This is the talk and power key in the middle of a toy's chest, the one pressed most and hardest: allow 50 N from a thumb.

Measure from the circuit board's front face, on the key's axis. A tactile switch, 6 x 6, has its plunger top at 5. It clicks with 1 N after 0.3 and is damaged beyond 0.6. The chest wall is 2 thick, its outer face at about 13.5, with a round window of 10.3 diameter. Neighbouring switches begin 7 above, below, left and right of the axis. Four arc keys surround yours from radius 6.7. On the diagonals, slots about 1.8 wide between them are free out to radius 9.5.

It is laid into the chest from behind before the board goes in. It must not fall out, turn or stick, and its symbol must stay upright and last. Annual quantity 50,000.

At 50 N the switch must be bypassed. Two legs, 1.5 in diameter at their tips, stand above and below it and land on the board after 0.5 mm, between the click at 0.3 and the limit at 0.6. They see 50 / (2 x 1.77) = 14 MPa, which ABS carries. The same moulding does everything else.

The key is 9.8 across, 0.25 clear of its window, and 0.8 proud with a rounded rim. A collar 0.95 wider in radius lies behind the chest and keeps it from coming out. It follows the curved wall and leaves 0.3 of free play, so the key never rests hard on the switch.

A round key would turn, so a lug 1.4 wide runs into one diagonal slot. Inside, the key is hollow under a 1.6 face, with a cross rib that meets the plunger. The power symbol is sunk 0.4 by the tool.

The part in CadQuery (millimetres):

```python
"""Centre key. z runs along the key's axis toward the thumb, and the board's front face is at z = 18.2. x and y lie on the diagonals: up is midway between +x and +y."""

import math
import cadquery as cq

SIDES = (1, -1)
WALL = 2.0
DRAFT = 0.6
SEAM_Z, SEAM_A, SEAM_B = 7, 38, 29.3
TORSO = [(3, 35.6, 27.3), (SEAM_Z, SEAM_A, SEAM_B), (14, 40.7, 31.4), (24, 41.8, 32.2), (35, 41.4, 31.4), (46, 40.3, 29.3), (57, 39.3, 25.8), (64, 38.7, 23)]
KEY_Z = 31
CENTRE_R = 4.9
KEY_PROUD = 0.8
SYMBOL_DEPTH = 0.4
KEY_TURN = 45
KEY_WALL = 1.0
KEY_FACE = 1.6
KEY_FLOAT = 0.3
SWITCH_H = 5
STROKE = 0.5
KEY_LEG = 1.5
CENTRE_LEG_R = 4.9
MAIN_Y = -18.2
KEY_BACK = SWITCH_H - MAIN_Y


def tan(degrees):
    return math.tan(math.radians(degrees))


def polar(r, degrees):
    return r * math.cos(math.radians(degrees)), r * math.sin(math.radians(degrees))


def torso(inset=0.0):
    sections = []
    for k, (z, a, b) in enumerate(TORSO):
        low, high = TORSO[max(k - 1, 0)], TORSO[min(k + 1, len(TORSO) - 1)]
        da, db = (inset * math.hypot(1, (high[i] - low[i]) / (high[0] - low[0])) for i in (1, 2))
        sections.append(
            cq.Wire.makeEllipse(
                b - db, a - da, cq.Vector(0, 0, z), cq.Vector(0, 0, 1), cq.Vector(1, 0, 0), rotation_angle=90
            )
        )
    return cq.Solid.makeLoft(sections)


KEYS = cq.Location(cq.Plane.named("XZ")) * cq.Location((0, KEY_Z, 0), (0, 0, 1), KEY_TURN)


def chest(inset):
    """The torso as the keys see it."""
    return cq.Workplane(obj=torso(inset).moved(KEYS.inverse))


def engraving(symbols):
    """Upright symbols, sunk into the faces of the keys."""
    return (
        cq.Workplane(origin=(0, 0, KEY_BACK))
        .placeSketch(symbols)
        .extrude(12)
        .rotate((0, 0, 0), (0, 0, 1), -KEY_TURN)
        .cut(chest(SYMBOL_DEPTH - KEY_PROUD))
    )


def key_legs(spots, top):
    """The legs that end a key's stroke on the board, up to that height"""
    length = top + MAIN_Y - STROKE
    leg = cq.Solid.makeCone(KEY_LEG / 2, KEY_LEG / 2 + length * tan(DRAFT), length)
    return (
        cq.Workplane(origin=(0, 0, STROKE - MAIN_Y))
        .pushPoints(spots)
        .eachpoint(lambda loc: leg.moved(loc), True)
    )


CENTRE_LEGS = [polar(s * CENTRE_LEG_R, 90 - KEY_TURN) for s in SIDES]

symbol = (
    cq.Sketch()
    .circle(2.4)
    .circle(1.7, mode="s")
    .push([(0, 2)])
    .rect(1.9, 3, mode="s")
    .rect(0.7, 2.2)
)

# it lies behind the chest
collar = (
    cq.Workplane(origin=(0, 0, KEY_BACK))
    .circle(CENTRE_R + 0.95)
    .extrude(10, taper=DRAFT)
    .intersect(chest(WALL).translate((0, 0, -KEY_FLOAT)))
)

web = (
    cq.Workplane("YZ", origin=(0, 0, KEY_BACK - 1))
    .polyline([(-0.5, 0), (0.5, 0), (0.65, 14), (-0.65, 14)])
    .close()
    .extrude(6, both=True)
)
pocket = (
    cq.Workplane(origin=(0, 0, KEY_BACK))
    .circle(CENTRE_R - KEY_WALL)
    .extrude(12, taper=DRAFT)
    .intersect(chest(KEY_FACE - KEY_PROUD))
    .cut(web)
)

# a lug between two arc keys keeps it upright
lug = cq.Workplane(origin=(CENTRE_R + 2, 0, KEY_BACK)).box(4, 1.4, 2.5, centered=(True, True, False))

key = (
    cq.Workplane(origin=(0, 0, KEY_BACK + 4))
    .circle(CENTRE_R)
    .extrude(8, taper=DRAFT)
    .intersect(chest(-KEY_PROUD))
    .faces(">Z")
    .edges()
    .fillet(0.6)
    .union(collar)
    .cut(pocket)
    .cut(engraving(symbol))
    .union(key_legs(CENTRE_LEGS, KEY_BACK))
    .union(lug)
)

result = key
```
